- Holds one end of an upright pin inside the open end of a hollow aluminium beam. Two belt idlers turn on the pin, and an equal holder takes its other end.
- Datum: the pin's axis and its mid-length.
- Pin end: 10 mm across, from 31.1 to 45.1 mm off mid-length. The pin must not turn.
- Beam: inner face of its wall 61.5 mm off mid-length, wall 6 mm thick, end face 18 mm from the axis. One side wall is 8 mm from the axis.
- A cover lies 23.5 mm from the axis, beyond the beam's end. Its flanges lie on the outside of the beam's wall, so no screw head may stand out there.
- Belt pull: 1,300 N on this end of the pin, directed into the beam.
- Goes in from the beam's end with the pin and idlers.
- 800 a year.

Screws alone would have to resist 1,300 N by friction, and could creep until the belts went slack. So the block has a 5 mm lip that hooks over the beam's end face and takes the pull directly. The contact is 4.5 × 14 mm, which gives 1,300 / 63 = 21 MPa. At the lip's root, bending reaches about 50 MPa, well within 6061-T6.

The body is 14 mm wide, so it clears the near side wall by 1 mm. It is 30 mm high, from just beyond the pin's shoulder to the beam's wall, and runs 28 mm behind the axis. That length matters because the pull acts 26 mm from the lip and tips the block. The front of two M4 screws then carries about 0.85 kN. Their button heads, 2.2 mm high, lie in counterbores 2.5 mm deep in the beam's wall, which leave 3.5 mm under them.

A reamed 10.02 mm bore takes the pin, and an M4 set screw from the end face stops it turning. It is milled from bar.

The model, in build123d:

```python
"""Idler block. Carries an end of the kick idlers' pin; its lip takes the belts' pull to the end of the beam"""

from typing import NamedTuple
from build123d import *

X, Y, Z = Vector(1, 0, 0), Vector(0, 1, 0), Vector(0, 0, 1)
PITCH = {3: 0.5, 4: 0.7, 5: 0.8, 6: 1, 8: 1.25, 10: 1.5, 12: 1.75}


def at(point, z=Z, x=None):
    """A place from its origin and its z and x directions."""
    return Location(Plane(point, x_dir=x if x is not None else Y if abs(z.X) > 0.5 else X, z_dir=z))


def grid(xs, ys, zs):
    xs, ys, zs = (v if isinstance(v, (tuple, list)) else (v,) for v in (xs, ys, zs))
    return [(x, y, z) for x in xs for y in ys for z in zs]


def pair(half, middle=0):
    return middle - half, middle + half


class Screws(NamedTuple):
    """A pattern of screws: each seat lies under a head and points out of the work; grip is what they pass before their thread."""
    d: int
    length: int
    grip: float
    seats: list
    kind: str = "Cap"

    def on(self, *places):
        return self._replace(seats=[place * seat for place in places for seat in self.seats])

    def seen_from(self, place):
        return self.on(place.inverse())


def button(d, length, grip, out, points):
    return Screws(d, length, grip, [at(p, out) for p in points], "Button")


class Axle(NamedTuple):
    """A stud, and the two bearings with a sleeve between them that a wheel runs on."""
    name: str
    bearing: int
    size: tuple
    seat: float  # in the aluminium wheel, JS7; the outer rings turn with it and sit tight, so the bearings have C3 clearance
    span: float  # over both bearings
    sleeve: tuple  # outside and bore; like the stud's collar it touches the inner rings only
    shoulder: float  # in the wheel, between the outer rings
    out: float  # the belt's middle above the face that carries the stud
    flats: float
    flats_high: float
    thread: int
    thread_long: int

    def studs(self, points, way):
        return Screws(self.thread, self.thread_long, 0, [at(p, way) for p in points])


IDLER = Axle("Idler", 6901, (12, 24, 6), 23.98, 25, (15, 12.2), 21, 25.5, 19.05, 7, 10, 15)
CLIP_END = 3
END_PLAY = 0.1
KICK_Y = (-968, 110)
KICK_HIGH = 135
KICK_WALL = 6
KICK_PIN_Y = -950
KICK_BELT_Z = (83, 52)
PIN_COLLAR = (KICK_BELT_Z[0] - KICK_BELT_Z[1] - IDLER.span) / 2
PIN_END = (10, 14)
PIN_SHOULDER = PIN_COLLAR + IDLER.span + END_PLAY + CLIP_END
IDLER_BLOCK = 14
IDLER_LIP = 5
IDLER_BLOCK_SCREWS = button(4, 12, 3.5, Z, grid(0, (-11, 18), KICK_HIGH / 2 - KICK_WALL + 3.5))
IDLER_SET_SCREW = at((0, 0, PIN_SHOULDER + PIN_END[1] / 2), -Y)


def outline(points):
    """A sketch through corners (x, y) or rounded corners (x, y, radius)."""
    if sum(a[0] * b[1] - a[1] * b[0] for a, b in zip(points, [*points[1:], points[0]])) < 0:
        points = points[::-1]
    with BuildSketch(mode=Mode.PRIVATE) as sketch:
        Polygon(*[p[:2] for p in points], align=None)
        for x, y, radius in (p for p in points if len(p) == 3):
            fillet(sketch.vertices().sort_by_distance((x, y, 0))[0], radius)
    return sketch.sketch


def along_x(sketch, span, mode=Mode.ADD):
    """Extrudes a sketch drawn in y and z."""
    extrude(Plane.YZ.offset(span[0]) * sketch, span[1] - span[0], dir=X, mode=mode)


def boss(d, span, *places, mode=Mode.ADD):
    """Cylinders along each place's z."""
    with Locations(*[place * Pos(0, 0, sum(span) / 2) for place in places or [Pos()]]):
        Cylinder(d / 2, abs(span[1] - span[0]), mode=mode)


def bore(d, span, *places):
    boss(d, span, *places, mode=Mode.SUBTRACT)


def tap(*patterns, through=0):
    """Tapped holes: through a wall so thick, or blind with the tap drill running on."""
    for screws in patterns:
        pitch, end = PITCH[screws.d], screws.grip + through if through else screws.length + 1.5
        bore(screws.d, (-end, -screws.grip), *screws.seats)
        if not through:
            bore(round(screws.d - pitch + 0.01, 1), (-end - 3 * pitch, -end), *screws.seats)


end, low, wall, lip = KICK_Y[0] - KICK_PIN_Y, PIN_SHOULDER + 0.4, KICK_HIGH / 2 - KICK_WALL, KICK_HIGH / 2 - 1.5
with BuildPart() as holder:
    along_x(outline([(end - IDLER_LIP, low), (28, low), (28, wall), (end, wall), (end, lip), (end - IDLER_LIP, lip)]), pair(IDLER_BLOCK / 2))
    bore(PIN_END[0] + 0.02, (low, wall))
    bore(4, (0, IDLER_LIP - end), IDLER_SET_SCREW)
    tap(IDLER_BLOCK_SCREWS)

result = holder.part
```
